Behind the grinding wheel, the drive belt passes through the wheel's guard. This shield goes round belt and pulley and keeps the grit off them, and fingers too, as the guard is open towards the operator. One per machine, 1,000 a year.

Heights are from the guard's back plate towards the wheel; radii are from the spindle's axis.

- **Belt:** round, 5 mm, on a pitch radius of 20 mm, wrapped over 167 degrees. Its middle is at height 8.5 mm and moves 3 mm each way. Retightening shifts its runs sideways by up to 1 mm.
- **Guard:** its round wall has a radius of 56 mm. The opening in its back plate reaches 28 mm from the axis, and as far out along the upper run. Along the lower run it narrows to 19 mm.
- **Closing plate:** flat, 1 mm steel, at heights 16 to 17 mm.
- **Fixing points:** two M4 threads in the back plate, outside the lower run. They lie 34 mm from the axis, square to the run, and 10 and 26 mm along it towards the motor.

A strip of 1 mm steel, bent round the belt's path, is enough here, as it only has to stop grit and fingers. It is laser cut from DC01, which bends and welds well.

The strip is rolled to an inside radius of 24.5 mm. The belt's outside runs at 22.5 mm, so there are 2 mm between them, and still 1 mm once the belt has been retightened. A straight leg of 48 mm follows each run. The legs end 54.4 mm from the spindle, just inside the guard's wall.

The strip covers heights 2 to 16 mm, so its front edge meets the closing plate, which is welded on along the outer corner. That also ties the free leg to the fixed one.

One tab, 28 mm long, is turned outward from the lower leg, since the belt needs the inside. It has two 4.5 mm holes for the M4 screws. It starts 4 mm beyond the curve, so it can be bent while the strip is flat and the rolling leaves it alone.

The steel alone would let grit in: its back edge stands 2 mm off the back plate, the opening reaches 2.5 mm beyond the strip round the curve and the upper leg, and the ends stand 1.6 mm off the guard's wall. Self-adhesive foam rubber, 5 mm thick and 18 mm wide, closes these slits. It is stuck on after welding, to steel wiped free of oil. The first foam goes round the outside except at the tab, standing 3 mm past the back edge and the legs' ends, and so level with the closing plate's face. A second piece lies on that face, towards the wheel, along the plate's edge at the guard's wall, 3 mm past that too and with its ends lapped over the first foam. It is cut to the curve of that edge, which bows out by 9 mm between the legs, too much for a straight strip to follow. Inside the plate there is no room for it, as the belt comes up to height 14 mm.

The part in build123d (millimetres):

```python
"""Belt shield. Rolled round the spindle's pulley, with a leg along each run of the belt. Its tab lies on the guard's back plate, at z = 0. The wheel is towards -z, so a height of 16 is at z = -16."""

from math import acos, cos, degrees, hypot, radians, sin
from build123d import *

CLEAR = {2: 2.4, 3: 3.4, 4: 4.5, 5: 5.5, 6: 6.6, 8: 9}
SPINDLE_Z = 245
MOTOR_Y = -92
MOTOR_Z = 122
MOTOR_PULLEY_D = 74
SPINDLE_PULLEY_D = 40
SHIELD_R, SHIELD_W, SHIELD_LEG = 24.5, 16, 48
SHIELD_T = 1
SHIELD_TAB = (4, 32, 15.5)
SHIELD_HOLES = (10, 26)
Y = Vector(0, 1, 0)
Z = Vector(0, 0, 1)
STANDING = (Align.CENTER, Align.CENTER, Align.MIN)
BELT_WRAP = degrees(acos((MOTOR_PULLEY_D - SPINDLE_PULLEY_D) / 2 / hypot(SPINDLE_Z - MOTOR_Z, MOTOR_Y)))
SHIELD_SCREWS = [Pos(SHIELD_R + SHIELD_TAB[2] - 6, -along) for along in SHIELD_HOLES]


def polar(radius, angle, about=(0, 0)):
    return (about[0] + radius * cos(radians(angle)), about[1] + radius * sin(radians(angle)))


def boss(d, at, along, length, mode=Mode.ADD):
    with Locations(Plane(at, z_dir=along)):
        Cylinder(d / 2, length, align=STANDING, mode=mode)


def drill(d, at, along, depth):
    boss(d, at, along, depth, Mode.SUBTRACT)


inner, outer, (start, end, reach) = SHIELD_R, SHIELD_R + SHIELD_T, SHIELD_TAB
with BuildPart() as shield:
    with BuildSketch(Plane.XZ) as strip:
        Polygon((inner, -SHIELD_W), (outer, -SHIELD_W), (outer, -2 * SHIELD_T), (inner, -2 * SHIELD_T), align=None)
    revolve(strip.sketch, Axis.Z, 2 * BELT_WRAP)
    extrude(strip.sketch, SHIELD_LEG, dir=-Y)
    extrude(strip.sketch.rotate(Axis.Z, 2 * BELT_WRAP), SHIELD_LEG, dir=polar(1, 2 * BELT_WRAP + 90))
    with BuildSketch(Plane.XZ.offset(start)):
        with Locations((outer + SHIELD_T, -2 * SHIELD_T)):
            Circle(2 * SHIELD_T)
            Circle(SHIELD_T, mode=Mode.SUBTRACT)
            Rectangle(reach, reach, align=(Align.MAX, Align.MIN), mode=Mode.INTERSECT)
        with Locations((inner + reach, 0)):
            Rectangle(reach - 2 * SHIELD_T, SHIELD_T, align=Align.MAX)
    extrude(amount=end - start)
    for place in SHIELD_SCREWS:
        drill(CLEAR[4], place.position, -Z, SHIELD_T)

# the foam rubber that seals it is stuck on after welding, and isn't drawn
result = shield.part
```
